In a micro servo this gear drives the output gear, so its small teeth carry the highest force in the train. Heights are from the top of the gear beneath it on the same pin; mm.
- Pin: steel, 1.0, fixed.
- Driven by 9 teeth, module 0.3, 20 degrees, shift +0.45, teeth 0.027 thinner than standard (half of the mesh's 0.03 backlash included), tip radius 1.75; axis 6.0 away, height -0.3 to 2.25.
- Drives 23 teeth, module 0.4, 25 degrees, shift -0.35, teeth 0.005 thicker than standard (half of the mesh's 0.03 backlash taken off); axis 6.0 away, height 2.3 to 5.9.
- A fixed boss stops it at height 5.95.
- Torque in a stall: 41 mN m, either way. Speed 230 rpm.
- It must run in damp air and survive repeated stalls.
- 200,000 a year at low cost.

A stall puts 41 mN m / 1.4 mm = 29 N on a pinion of seven teeth. I estimate 48 MPa at the roots. Damp PA6 yields at about 45 and would give way; acetal yields at 65 and hardly swells, so I mould the gear in acetal.

Seven teeth would be undercut if cut to standard. The 25 degree pressure angle and an outward shift of 0.35 module give them broad roots and leave about 0.5 mm of wall round the bore. The teeth are 0.035 mm thinner than standard, which leaves 0.03 of backlash with their slightly thicker partners.

The wheel has 31 teeth and is 1.9 mm thick, because its mesh carries only a third of the force. The pinion is 3.95 mm long and covers the output gear's face but for a 0.15 mm chamfer at its free end. Overall height is 5.85 mm, with 0.05 free at each end, and the bore is 1.03.

The model, in CadQuery:

```python
"""Third gear. Its underside is at z = 0, which is height 0.05 in the brief; the _Z constants are heights in the servo, from the case's floor."""

from math import acos, cos, degrees, pi, radians, sin, tan
import cadquery as cq

UPPER_SEAM_Z = 15.9
DECK_Z = UPPER_SEAM_Z - 0.9  # the gear deck, sunk inside its lip


class Stage:
    def __init__(
        self,
        module,
        pinion,
        wheel,
        shift,
        face,
        addendum,  # of the pinion, in modules
        balance=0.0,  # tooth thickness that the pinion gives to the wheel, in modules
        pressure_angle=20,
        swell=0.0,  # mm by which the wheel's teeth stand further in as moulded: room for PA6 to grow in damp air
    ):
        self.module = module
        self.pinion = pinion
        self.wheel = wheel
        self.shift = shift
        self.face = face
        self.addendum = addendum
        self.balance = balance
        self.pressure_angle = pressure_angle
        self.swell = swell

    @property
    def pinion_tip_r(self):
        return self.module * (self.pinion / 2 + self.addendum + self.shift)


STAGES = (
    Stage(0.2, 8, 38, 0.5, 0.8, 0.87, swell=0.025),
    Stage(0.25, 10, 38, 0.45, 1.0, 0.95, swell=0.04),
    Stage(0.3, 9, 31, 0.45, 1.9, 0.88, 0.04),
    Stage(0.4, 7, 23, 0.35, 3.6, 0.83, 0.05, 25),
)
TIP_CLEARANCE = 0.25  # modules
PINION_ROOT_RISE = 0.3  # height of the round root, in modules
WHEEL_ROOT_RISE = 0.55
TOOTH_LEAD_IN = 0.15  # chamfer at the pinions' free ends
BACKLASH = 0.03  # each mesh; with the bores' play the horn has 1.8 degrees
WHEEL_GAP = 0.35  # between one wheel and the next above it; 0.15 is left when both use their end play
END_PLAY = 0.05  # at each thrust face, 0.15 a stack
RUNNING_PLAY = 0.03  # on the diameter: bores from ground core pins, on ground steel
BORE_BREAK = 0.1
GATE_WELL = (1.2, 0.9, 0.3)  # sinks a pin gate's vestige below the wheel's underside: mouth, floor, depth
GATE_R = (2.1, 3.1, 2.6, 3.3)  # circle of the three gates on gears 1 to 3 and the output gear, clear of the thrust faces
PIN_BOSS_HEIGHT = 0.1
GEAR_1_Z = DECK_Z + PIN_BOSS_HEIGHT + END_PLAY
GEAR_2_Z = GEAR_1_Z + STAGES[0].face + WHEEL_GAP
GEAR_3_Z = GEAR_2_Z + STAGES[1].face + WHEEL_GAP
OUTPUT_Z = GEAR_3_Z + STAGES[2].face + WHEEL_GAP
THRUST_Z = OUTPUT_Z + STAGES[3].face + END_PLAY  # the top case bears on both stacks here
PIN_D = 1.0


def level(z):
    return cq.Workplane("XY", origin=(0, 0, z))


def polar(radius, angle):
    return radius * cos(radians(angle)), radius * sin(radians(angle))


def toothing(z, stage, teeth, shift, addendum, dedendum, extra, root_rise):
    """An involute spur outline with round roots and a tooth on +X."""
    module, alpha = stage.module, radians(stage.pressure_angle)
    pitch_r = module * teeth / 2
    base_r = pitch_r * cos(alpha)
    tip_r = pitch_r + module * (addendum + shift)
    root_r = pitch_r - module * (dedendum - shift)
    foot_r = root_r + module * root_rise
    start_r = max(base_r, foot_r)

    def half(radius):
        roll = acos(min(base_r / radius, 1))
        return degrees((pi / 2 + 2 * shift * tan(alpha) + extra - BACKLASH / module / 2) / teeth + tan(alpha) - alpha - tan(roll) + roll)

    middle_r = 0.6 * start_r + 0.4 * tip_r
    pitch, foot = 360 / teeth, half(start_r)
    outline = level(z).moveTo(*polar(foot_r, -foot))
    for k in range(teeth):
        turn = k * pitch
        if start_r > foot_r:
            outline = outline.lineTo(*polar(start_r, turn - foot))
        outline = (
            outline.threePointArc(polar(middle_r, turn - half(middle_r)), polar(tip_r, turn - half(tip_r)))
            .lineTo(*polar(tip_r, turn + half(tip_r)))
            .threePointArc(polar(middle_r, turn + half(middle_r)), polar(start_r, turn + foot))
        )
        if start_r > foot_r:
            outline = outline.lineTo(*polar(foot_r, turn + foot))
        outline = outline.threePointArc(polar(root_r, turn + pitch / 2), polar(foot_r, turn + pitch - foot))
    return outline.close()


def wheel_outline(z, stage):
    return toothing(z, stage, stage.wheel, -stage.shift - stage.swell / stage.module, 1, stage.addendum + TIP_CLEARANCE, stage.balance, WHEEL_ROOT_RISE)


def pinion_outline(z, stage):
    return toothing(z, stage, stage.pinion, stage.shift, stage.addendum, 1 + TIP_CLEARANCE, -stage.balance, PINION_ROOT_RISE)


def pinion_teeth(z, stage, length):
    """A pinion that stands on z, its free end chamfered to slide into mesh."""
    end_r = stage.pinion_tip_r - TOOTH_LEAD_IN
    cone = cq.Solid.makeCone(end_r + length, end_r, length, cq.Vector(0, 0, z))
    return pinion_outline(z, stage).extrude(length).intersect(cq.Workplane(obj=cone))


def gate_wells(radius):
    """Three dimples in a wheel's underside, in which its pin gates break off."""
    mouth, floor, depth = GATE_WELL
    well = cq.Solid.makeCone(mouth / 2, floor / 2, depth)
    return cq.Workplane("XY").polarArray(radius, 0, 360, 3).eachpoint(lambda loc: well.moved(loc))


driven = STAGES[2]
driving = STAGES[3]
height = THRUST_Z - END_PLAY - GEAR_3_Z
axle_d = PIN_D
gate_r = GATE_R[2]

bore = axle_d + RUNNING_PLAY
gear = (
    wheel_outline(0, driven)
    .extrude(driven.face)
    .union(pinion_teeth(driven.face, driving, height - driven.face))
    .cut(cq.Workplane("XY").circle(bore / 2).extrude(height))
    .cut(cq.Workplane(obj=cq.Solid.makeCone(bore / 2 + BORE_BREAK, bore / 2 - BORE_BREAK, 2 * BORE_BREAK)))
    .cut(gate_wells(gate_r))
)

result = gear
```
